Design the plate that carries one wheel's hinge on a welded steel vehicle frame. Its front face sets the wheel's toe. The hinge pin runs along x. The datum is the point of its axis midway across the hinge seat, projected on that face; x points outboard, which is to the left seen from the hinge, and y up.

- The hinge seat is 96 x 96 mm, centred on the datum, with four M10 bolts on a 74 x 74 square. They reach 11 mm past the seat.
- The frame's faces lie 12 mm behind the front face: an inner post at x = -41 to -1, an outer post at x = 78.5 to 118.5, and a cross rail at y = -48.5 to -28.5.
- A side rail runs past at x = 78.5 and beyond, with its top at y = -28.5.
- The hinge pushes up with 570 N and twists the seat in the plate's plane with up to 173 N m.
- The frame may be 3 mm out after welding. The seat must still sit true and level.
- Needed: 80 a year.

The frame can be 3 mm out, so the plate starts 3 mm too thick. It is laser cut from 15 mm S355, welded on, and only then faced to 12 mm where the seat lies. The M10 threads go in at the same time and have 12 mm of plate for the bolts' 11.

The facing stops 48 mm above the datum and leaves a ledge 3 mm proud and 10 mm tall. The seat's top edge lies under it, which levels the seat and takes the 570 N push directly. The twist asks 173,000 / (4 · 52.3) = 830 N of each bolt, which is little for an M10.

The body ends at x = 77.5, 1 mm short of the side rail. Above that rail a tongue 57 mm high runs on to x = 98.5, the middle of the outer post, so the plate is welded to both posts and to the cross rail. The facing runs out in a 10 mm radius beyond the seat.

The part in CadQuery (millimetres):

```python
"""Opposite hinge pad. It is the hinge pad mirrored, so in the result X points outboard and Y down, with the ledge at y = -48 to -58."""

import cadquery as cq

DECK_W = 860
SKIN_T = 1.5
SKIN_LOW_Z = 69
TUBE = 40
TUBE_LOW = 20
FRAME_Y = DECK_W / 2 - SKIN_T
LOW_TOP = SKIN_LOW_Z + TUBE_LOW / 2
SIDE_Y = FRAME_Y - TUBE / 2
PLATE_T = 12
WHEEL_D = 215
AXLE_Z = WHEEL_D / 2
HINGE_Y = 310
SEAT_W = 96
SEAT_H = 96
SEAT_BOLTS = (74, 74)
PAD_Y, PAD_T, PAD_LEDGE, PAD_RUN_OUT = 258, 15, 10, 10  # its inner edge; its plate, which is faced to PLATE_T below a ledge; radius where the facing ends
SIDES = (-1, 1)


def grid(width, height, centre=(0, 0)):
    return [(centre[0] + a * width / 2, centre[1] + b * height / 2) for a in SIDES for b in SIDES]


PAD_TAPS = {10: grid(*SEAT_BOLTS)}


def span(x0, x1, y0, y1, radius):
    """A plate with rounded corners, by its edges."""
    return (
        cq.Workplane("XY", origin=((x0 + x1) / 2, (y0 + y1) / 2, -PLATE_T))
        .rect(abs(x1 - x0), abs(y1 - y0))
        .extrude(PAD_T)
        .edges("|Z")
        .fillet(radius)
    )


PAD_INNER, PAD_FACED = PAD_Y - HINGE_Y, SEAT_W / 2 + 4  # where the facing begins and ends


def make_hinge_pad():
    """X points outward and Y upward. The face at z = 0 sets the wheel's toe, and the ledge above it the camber."""
    plate = span(PAD_INNER, FRAME_Y - TUBE - HINGE_Y - 1, -SEAT_H / 2, SEAT_H / 2 + PAD_LEDGE, 3)
    tongue = span(0, SIDE_Y - HINGE_Y, LOW_TOP - AXLE_Z, AXLE_Z - LOW_TOP, 3)  # a tongue that reaches the outer post
    taps = (
        cq.Workplane("XY", origin=(0, 0, -PLATE_T))
        .pushPoints(PAD_TAPS[10])
        .circle(10 / 2)
        .extrude(PAD_T)
    )
    facing = (
        cq.Workplane("XZ")
        .center(0, PAD_RUN_OUT)
        .slot2D(2 * PAD_FACED + 2 * PAD_RUN_OUT, 2 * PAD_RUN_OUT)
        .extrude(SEAT_H / 2, both=True)
    )
    return plate.union(tongue).cut(taps).cut(facing)


result = make_hinge_pad().mirror("XZ")
```
